The base carries every other part of a hand-cranked yarn winder and stands on a table. Datum: the main shaft's axis at the underside; X runs towards the crank wheel, Y to the back. Sizes in mm.

- Origin: a steel socket enters from below, Ø14 × 19 overall with a Ø36 × 3 flange and three 3 × 20 screws at radius 13.5. The Ø8 shaft leaves the top.
- X 194: the wheel axle's collar stands on the top face, 24 up. Below it are a knurled neck, Ø10.1 × 8, and an M8 stub that ends 23.5 below the collar, with nut and Ø24 washer. The wheel is Ø132.
- (−112.5, −51.5): a guide foot, 34 wide with round ends, pivots with its underside at 18. It swings from 180° to 240° and must stop there. An M6 stud clamps it, reaching 11.4 below the foot.
- Front edge, near mid-length: a Ø8 hook enters level, 8.5 up and 38 deep, and pulls down with 300 N.

Nothing may project below. Humidity 30 to 70%; 3,000 a year.

I rout the base from a planed beech board, 385 × 135 × 24 mm, with the grain along its length. The width just covers the 132 mm wheel.

Socket and axle nut go into pockets from below, cut in one set-up. The socket's pocket is 20 mm deep and leaves 4 mm of wood on top, with an 8.5 mm hole for the shaft. The axle's is 26 mm wide and 13 mm deep: room for washer and nut, with 11 mm of wood left for the 8 mm neck to grip.

The guide's seat is 6 mm deep and 34.4 mm wide, open at the corner. It is cut as two slots, at 180° and 240°, so its side walls are the stops. Under the pivot, a bore from below takes a flanged M6 insert, which the stud pulls tighter into the wood.

The hook's hole is 8.5 mm wide and 40 mm deep, with 4.25 mm of wood beneath it. A stock round-over cutter shapes the top edges to a 6 mm radius.

The model, in CadQuery:

```python
"""Base. The origin is the board's centre at the underside; the main shaft's axis, the brief's datum, is at X = -64."""

from math import radians, tan
import cadquery as cq

INSERT_D = 9
INSERT_FLANGE_D = 12
INSERT_FLANGE_T = 1
SOCKET_SCREW_L = 20
SCREW_PILOT = 2.1
TIGHT, GLUE = 0.1, 0.1  # press fit and glue gap in wood
ROOM = 0.5  # round the shaft and the flanges, and above and below the socket
BASE_L, BASE_W, BASE_T = 385, 135, 24
OVOLO_R, QUIRK = 6, 1.5
LEDGE_H, SEAT_H = BASE_T - OVOLO_R - QUIRK, 18
MAIN_X, WHEEL_X = -64, 130
CLAMP_HOLE_D, CLAMP_HOLE_H = 8.5, 8.5  # takes the hook of the table clamp
CLAMP_HOLE_DEPTH = 40
AXLE_HOLE_D, NUT_POCKET_D, NUT_POCKET_DEPTH, INSERT_SINK = 10, 26, 13, 4
SHAFT_D = 8
SOCKET_D = 14
SOCKET_H = 19
SOCKET_FLANGE_D, SOCKET_FLANGE_T, SOCKET_SCREW_R, SOCKET_SCREWS = 36, 3, 13.5, 3  # screwed under the base
FOOT_W = 34
FOOT_L = 56
SEAT_INSET = 16
SEAT_PLAY = 0.2
SEAT_ANGLES = (180, 240)
SEAT_X, SEAT_Y = SEAT_INSET - BASE_L / 2, SEAT_INSET - BASE_W / 2
UP = (True, True, False)


def drilled(d, depth):
    """The room that a 118 degree drill leaves below z = 0."""
    return (
        cq.Workplane("XZ")
        .polyline([(0, 0), (d / 2, 0), (d / 2, -depth), (0, -depth - d / 2 / tan(radians(59)))])
        .close()
        .revolve(360, (0, 0, 0), (0, 1, 0))
    )


ovolo = (
    cq.Workplane("XY", origin=(0, 0, LEDGE_H))
    .box(BASE_L - 2 * QUIRK, BASE_W - 2 * QUIRK, OVOLO_R, centered=UP)
    .faces(">Z")
    .edges()
    .fillet(OVOLO_R - 0.01)
)
top = cq.Workplane("XY").box(
    BASE_L - 2 * (QUIRK + OVOLO_R), BASE_W - 2 * (QUIRK + OVOLO_R), BASE_T, centered=UP
)
base = cq.Workplane("XY").box(BASE_L, BASE_W, LEDGE_H, centered=UP).union(ovolo).union(top)

# corner seat of the guide foot
for angle in SEAT_ANGLES:
    seat = (
        cq.Workplane("XY", origin=(SEAT_X, SEAT_Y, SEAT_H))
        .transformed(rotate=(0, 0, angle))
        .center(FOOT_L / 2, 0)
        .slot2D(FOOT_L + FOOT_W + 2 * SEAT_PLAY, FOOT_W + 2 * SEAT_PLAY)
        .extrude(BASE_T)
    )
    base = base.cut(seat)

# holes from below
base = (
    base.faces("<Z")
    .workplane(origin=(SEAT_X, SEAT_Y, 0))
    .cboreHole(INSERT_D - TIGHT, INSERT_FLANGE_D + ROOM, INSERT_SINK + INSERT_FLANGE_T)
    .faces("<Z")
    .workplane(origin=(MAIN_X, 0, 0))
    .cboreHole(SHAFT_D + ROOM, SOCKET_D + GLUE, SOCKET_H + 2 * ROOM)
    .faces("<Z")
    .workplane(origin=(MAIN_X, 0, 0))
    .hole(SOCKET_FLANGE_D + ROOM, SOCKET_FLANGE_T + ROOM)
    .faces("<Z")
    .workplane(origin=(WHEEL_X, 0, 0))
    .cboreHole(AXLE_HOLE_D, NUT_POCKET_D, NUT_POCKET_DEPTH)
)

pilot = drilled(SCREW_PILOT, SOCKET_SCREW_L + ROOM).rotate((0, 0, 0), (1, 0, 0), 180)
pilots = (
    cq.Workplane("XY", origin=(MAIN_X, 0, 0))
    .polarArray(SOCKET_SCREW_R, 0, 360, SOCKET_SCREWS)
    .eachpoint(lambda loc: pilot.val().moved(loc), True)
)
base = base.cut(pilots)

clamp_hole = (
    drilled(CLAMP_HOLE_D, CLAMP_HOLE_DEPTH)
    .rotate((0, 0, 0), (1, 0, 0), 90)
    .translate((0, -BASE_W / 2, CLAMP_HOLE_H))
)
result = base.cut(clamp_hole)
```
